- This jaw clamps sheet of 0.5 to 2 mm from above, against a second jaw on the same pivot, which opens 22.5 degrees but stands still while this one clamps. Datum: the pivot axis; z toward the pad, x away from the sheet, y along the pivot.
- Pivot: 8 mm pin. The hub has the space from y 0 to −9.7.
- Drive: a 9.8 mm roller, y −4.05 to −9.75, moves along x = 0 from z −33.5 (jaw open 45 degrees) to −13.5. It must both open and close the jaw, and clamp over its last 8.7 mm. The slope there may not exceed 7 degrees, so that friction holds the sheet with some reserve when air fails.
- An 8 mm wide driver, centred on y 0, passes the tail.
- Pad: seat at x 11, centred on z 40 and y 0; pad 16 mm high, with a 12.6 mm groove and an M6 thread.
- Loads: 920 N at the pad; up to 2,150 N from the roller.
- An M5 cable clip and its cable.
- Oil and dirt; 1,000 a year.

The roller decides the material. At 2,150 N on about 5 mm of flank, a 9.8 mm roller presses with some 1,800 MPa, so the jaw is 16MnCr5, milled, case-hardened, and ground on the flank that grips.

The slot is closed, so it drives both ways. It starts with a ramp of 3 to 7 degrees that takes up the sheet's thickness, then bends into the arc that swings the jaw. At 45 degrees the roller's place in it lies 24 mm out from the pivot's plane, and the tail bows outward to enclose it.

The tail is 5.4 mm thick, from y −4.2 to −9.6, and clears the driver by 0.2 mm. Above it the arm thickens to 11.6 mm and cranks over to a centred tip, 12.4 mm wide for the pad's groove. A 45 degree ramp with a 4 mm root radius joins tail and arm, because the grip bends the jaw most there. A lip above the seat takes the pad's drag. The cable has a groove 6 mm wide and 1.5 deep.

CAD program (FreeCAD, mm):

```python
"""Upper jaw."""

import math
import FreeCAD as App
import Part
from FreeCAD import Vector

LEAD = 0.3  # lead-in at small bores and shaft ends
SHOCK_GIVE = 0.9  # the rubber that stops the roller's drive at the open end can give so far, and gives 0.6 at full speed
PIVOT_D = 8
PIN_PLAY = 0.03  # the pivot pin is bought, so it lies in the bore
PIN_SHUT, STROKE = 13.5, 20
PIN_OPEN = PIN_SHUT + STROKE
SLOT_W, SLOT_OVERRUN = 10, (0.4, SHOCK_GIVE + 0.1)  # roller travel that the slot allows past each end of the stroke
UPPER_CAM = (0.65, 2.1, [(56, 5.5), (200, 3.3), (12, 1.1)], (6.5, 75), 45)
ROLLER_PLAY = 0.2
OPEN_LASH = 1
PAD_W = 16
PAD_T = 17
PAD_WEB = 5
PAD_FILLET = 0.5
PAD_GROOVE = (PAD_T - PAD_WEB) / 2
REACH, JAW_TOP, LIP, LIP_PLAY = 40, 51, 3, 0.05
RELIEF_R = 1.6  # under the lip, for the pad's sharp edge
JAW_FLANK, TAIL_Y, ARM_Y, TIP_Y = -9.6, -4.2, 2, 6.2
CRANK_Z = 27  # top of the 45 degree ramp from the flank to the tip
UPPER_CRANK = (21.5, 34)  # foot and top of the ramp on the arm's inner side; above it the tip is centred
HUB_TOP, HUB_BACK, HUB_R, BOSS_D, BOSS_Y, JAW_CHAMFER = 7, -9, 7, 12, -0.05, 0.5
PAD_SCREW_HOLE, JAW_FILLET = 6.6, 0.5  # M6 clearance (ISO 273)
PAD_SEAT = PAD_GROOVE + PAD_WEB
UPPER_HEAD = (18.5, 10.8)
LIP_Z, SEAT_FOOT = REACH + PAD_W / 2 + LIP_PLAY, REACH - PAD_W / 2 - 1
NOSE_X, CROWN_R = 14.5, 6.4  # the bowed jaw ends in a thin nose; behind it a round crown holds the pad screw
CROWN_Z = REACH + CROWN_R + 0.6
UPPER_OUTLINE = [  # corners: x, z, radius
    (PAD_SEAT - LIP, LIP_Z, 0), (PAD_SEAT - LIP, JAW_TOP, 0), (NOSE_X, JAW_TOP, 3), (NOSE_X, CROWN_Z, 0), (23, CROWN_Z, 0), (34.5, 27.5, 30), (38.5, 4.5, 50),
    (33.5, -28.5, 15), (10, -39.5, 22), (HUB_BACK, -32.5, 13), (HUB_BACK, HUB_TOP, HUB_R), (20.5, HUB_TOP, 10), (20.5, 27, 6.5), (PAD_SEAT, SEAT_FOOT, 0), (PAD_SEAT, LIP_Z, 0)]
UPPER_STEP = ((20, 8), (38, -2.5))  # the line below which the tail is thin; a 45 degree ramp rises from it to the arm
STEP_FILLET = 4
CLIP_HOLE, CLIP_THREAD = (27.5, 19.5), 6  # M5 for a sensor cable's clip
CABLE_W, CABLE_DEPTH = 6, 1.5  # the cable's groove across the bowed arm, at the foot of its ramp
TAP_DRILL, TAP_ROOM = {4: 3.3, 5: 4.2, 6: 5}, 1.3  # a blind hole runs on so far under its thread
ORIGIN, X, Y, Z = Vector(0, 0, 0), Vector(1, 0, 0), Vector(0, 1, 0), Vector(0, 0, 1)


def rounded(corners):
    """A face through corners (x, y, radius)."""
    points = [Vector(x, y, 0) for x, y, radius in corners]
    bends = []
    for i, corner in enumerate(points):
        radius = corners[i][2]
        if not radius:
            bends.append([corner])
            continue
        before = (points[i - 1] - corner).normalize()
        after = (points[(i + 1) % len(points)] - corner).normalize()
        half = before.getAngle(after) / 2
        length = radius / math.tan(half)
        middle = (before + after).normalize() * (radius / math.sin(half) - radius)
        bends.append([corner + before * length, corner + middle, corner + after * length])
    edges = []
    for i, bend in enumerate(bends):
        if len(bend) == 3:
            edges.append(Part.Arc(*bend).toShape())
        edges.append(Part.LineSegment(bend[-1], bends[(i + 1) % len(bends)][0]).toShape())
    return Part.Face(Part.Wire(edges))


def prism(points, way):
    """A polygon through points, extruded."""
    return Part.Face(Part.makePolygon(points + points[:1])).extrude(way)


def turned(vector, angle):
    return App.Rotation(Z, angle).multVec(vector)


def straight(start, way, length):
    """The ends of a line, each with its direction."""
    return [(start, way), (start + way * length, way)]


def bow(start, way, radius, angle):
    """Start, middle and end of an arc to the left, each with its direction."""
    centre = start + turned(way, 90) * radius
    return [(centre + turned(start - centre, a), turned(way, a)) for a in (0, angle / 2, angle)]


def cam_path(overtravel, ramp, lock, bend, opening):
    """The middle of the slot in a jaw's tail: the lock, a bend, the arc that swings the jaw, and a straight run-out."""
    shut = turned(Vector(-ROLLER_PLAY / 2, -PIN_SHUT, 0), -overtravel)  # set over, so that the roller lies on the flank that grips
    end = turned(Vector(0, -PIN_OPEN, 0), opening + OPEN_LASH)
    way = turned(Vector(0, -1, 0), ramp)
    path = [straight(shut - way * SLOT_OVERRUN[0], way, SLOT_OVERRUN[0])]
    for radius, length in lock:
        path.append(bow(*path[-1][-1], radius, math.degrees(length / radius)))
    path.append(bow(*path[-1][-1], *bend))
    start, way = path[-1][-1]
    half = way.getAngle(end - start)
    path.append(bow(start, way, (end - start).Length / (2 * math.sin(half)), math.degrees(2 * half)))
    way = path[-1][-1][1]
    path.append(straight(end, way, math.sqrt(end.dot(way) ** 2 + (PIN_OPEN + SLOT_OVERRUN[1]) ** 2 - PIN_OPEN ** 2) - end.dot(way)))
    return path


def cam_slot(cam):
    path = cam_path(*cam)
    r = SLOT_W / 2
    edges = []
    for side in (r, -r):
        for piece in path:
            points = [p + turned(way, 90) * side for p, way in piece]
            curve = Part.Arc(*points) if len(points) == 3 else Part.LineSegment(*points)
            edges.append(curve.toShape())
    # Round ends
    for (p, way), out in ((path[0][0], -r), (path[-1][-1], r)):
        across = turned(way, 90) * r
        edges.append(Part.Arc(p + across, p + way * out, p - across).toShape())
    return Part.Face(Part.Wire(Part.sortEdges(edges)[0]))


def drilled(mouth, d, depth):
    """A drilled hole along y, with its 118 degree point."""
    return [Part.makeCylinder(d / 2, depth, mouth, Y), Part.makeCone(d / 2, 0, 0.3 * d, mouth + Y * depth, Y)]


def jaw_outline(corners):
    centre = Vector(PAD_SEAT, LIP_Z - RELIEF_R, 0)
    relief = Part.Face(Part.Wire(Part.makeCircle(RELIEF_R, centre, Z))).rotated(centre, Z, 180)
    return rounded(corners).cut(relief).Faces[0]


def jaw_blank(outline, cam, crank, step, head):
    """The cranked arm, the thin tail with its cam slot, the hub and the pad screw's hole."""
    face = jaw_outline(outline).rotated(ORIGIN, X, 90).translated(Vector(0, JAW_FLANK, 0))
    jaw = face.extrude(Vector(0, TIP_Y - JAW_FLANK, 0))
    flank = min(jaw.Faces, key=lambda f: f.CenterOfMass.y)
    jaw = jaw.makeChamfer(JAW_CHAMFER, [e for e in flank.Edges if e.BoundBox.ZMin < CRANK_Z])

    outer = [(-TIP_Y, CRANK_Z), (-TIP_Y, 60), (-20, 60), (-20, CRANK_Z + TIP_Y - 20)]
    inner = [(ARM_Y, -60), (20, -60), (20, crank[1]), (TIP_Y, crank[1]), (ARM_Y, crank[0])]
    for side in (outer, inner):
        jaw = jaw.cut(prism([Vector(-60, y, z) for y, z in side], Vector(120, 0, 0)))

    (x0, z0), (x1, z1) = step
    across = App.Placement(Vector(x0, 0, z0), App.Rotation(Y, Vector(z0 - z1, 0, x1 - x0), Vector(x1 - x0, 0, z1 - z0), "ZXY"))
    thin = rounded([(TAIL_Y, 0, STEP_FILLET), (TAIL_Y, -80, 0), (ARM_Y, -80, 0), (ARM_Y, ARM_Y - TAIL_Y, 0)])
    thin = thin.translated(Vector(0, 0, -80)).extrude(Vector(0, 0, 160))
    jaw = jaw.cut(thin.transformed(across.toMatrix()))

    jaw = jaw.fuse(Part.makeCylinder(BOSS_D / 2, BOSS_Y - TAIL_Y, Vector(0, TAIL_Y, 0), Y)).removeSplitter()
    foot = [e for e in jaw.Edges if isinstance(e.Curve, Part.Circle)
            and abs(e.Curve.Radius - BOSS_D / 2) < 1e-5 and abs(e.Curve.Center.y - TAIL_Y) < 1e-5]
    jaw = jaw.makeFillet(JAW_FILLET, foot)

    jaw = jaw.cut(cam_slot(cam).rotated(ORIGIN, X, 90).extrude(Vector(0, JAW_FLANK - 1, 0)))
    flank = min(jaw.Faces, key=lambda f: f.CenterOfMass.y)
    rim = [e for w in flank.Wires if not w.isSame(flank.OuterWire) for e in w.Edges]
    jaw = jaw.makeChamfer(LEAD, rim)

    bore_r = (PIVOT_D + PIN_PLAY) / 2
    jaw = jaw.cut(Part.makeCylinder(bore_r, 40, Vector(0, -20, 0), Y))
    jaw = jaw.makeChamfer(LEAD, [e for e in jaw.Edges if isinstance(e.Curve, Part.Circle) and abs(e.Curve.Radius - bore_r) < 1e-5])

    # The seat's edges are broken, to lead into the pad's groove and clear its corners
    for y in (-TIP_Y, TIP_Y):
        corner = Vector(PAD_SEAT, y, SEAT_FOOT)
        diamond = [corner + way * PAD_FILLET for way in (X, Y, -X, -Y)]
        jaw = jaw.cut(prism(diamond, Vector(0, 0, LIP_Z - RELIEF_R - SEAT_FOOT)))

    floor, radius = head[0], head[1] / 2
    screw = rounded([(0, 0, 0), (40, 0, 0), (40, radius, 0), (floor, radius, JAW_FILLET), (floor, PAD_SCREW_HOLE / 2, 0), (0, PAD_SCREW_HOLE / 2, 0)])
    return jaw.cut(screw.translated(Vector(0, 0, REACH)).revolve(Vector(0, 0, REACH), X, 360))


jaw = jaw_blank(UPPER_OUTLINE, UPPER_CAM, UPPER_CRANK, UPPER_STEP, UPPER_HEAD)
crown = rounded([(NOSE_X, CROWN_R, JAW_FILLET), (40, CROWN_R, 0), (40, 15, 0), (NOSE_X, 15, 0)])
jaw = jaw.cut(crown.translated(Vector(0, 0, REACH)).revolve(Vector(0, 0, REACH), X, 180))
jaw = jaw.cut(Part.makeBox(80, 2 * CABLE_DEPTH, CABLE_W, Vector(-40, ARM_Y - CABLE_DEPTH, UPPER_CRANK[0] - CABLE_W)))
mouth = Vector(CLIP_HOLE[0], JAW_FLANK, CLIP_HOLE[1])
jaw = jaw.cut(Part.makeCylinder(5 / 2, CLIP_THREAD, mouth, Y))
for tool in drilled(mouth, TAP_DRILL[5], CLIP_THREAD + TAP_ROOM):
    jaw = jaw.cut(tool)

result = jaw.removeSplitter()
Part.show(result)
```
